- Joins the main beam of a sheet loading gantry to one of its two stands.
- Beam: 280 mm square tube, 10 mm wall, outer corner radius 20 mm. The part sits on its rear face; the tube can't be reached from inside.
- Stand: ends in a flange 560 wide x 280 high x 20 mm thick. From the centre of the joint, it has 17.5 mm holes for M16 bolts at ±185 and ±245 mm sideways and ±70 mm in height. The bolts go in from the stand's side.
- Worst load: 32 kN down, with 11 kN·m tipping the beam forward.
- Indoors, in cutting dust. 80 a year.

The bolts need threads, and a 10 mm tube wall is too thin for M16 and closed behind. A welded plate supplies them: S235, laser cut, 560 x 220 x 25 mm.

- **Height 220:** the flat of the tube's face is 280 - 2 x 20 = 240 mm high, which leaves 10 mm above and below for the weld.
- **Length 560:** this matches the flange and puts 35 mm of plate beyond the outer holes' centres.
- **Thickness 25:** it gives up to 1.5 diameters of thread. If the joint tips about the pad's lower edge, each of the four upper bolts pulls 11 kN·m / 755 mm = 15 kN, which is modest for M16.

The eight holes are drilled and tapped through in a jig after welding, because the long welds would pull a finished pattern out of place. The threads are masked for painting. Corners have a 10 mm radius.

The model, in OpenSCAD:

```openscad
// Beam pad.

$fn = 96;
eps = 0.01;

BEAM_PAD = [560, 220, 25];  // x, y, t; lies on z = 0
ARM_BOLTS = [[-245, -185, 185, 245], [-70, 70]];
d = 16;  // M16
r = 10;

module slab(w, h, t, r) {
    linear_extrude(t)
        offset(r = r)
            square([w - 2 * r, h - 2 * r], center = true);
}

// Holes, taps at their major diameter
module drill(xs, ys, d, depth) {
    for (x = xs, y = ys)
        translate([x, y, -eps])
            cylinder(d = d, h = depth + 2 * eps);
}

difference() {
    slab(BEAM_PAD[0], BEAM_PAD[1], BEAM_PAD[2], r);
    drill(ARM_BOLTS[0], ARM_BOLTS[1], d, BEAM_PAD[2]);
}
```
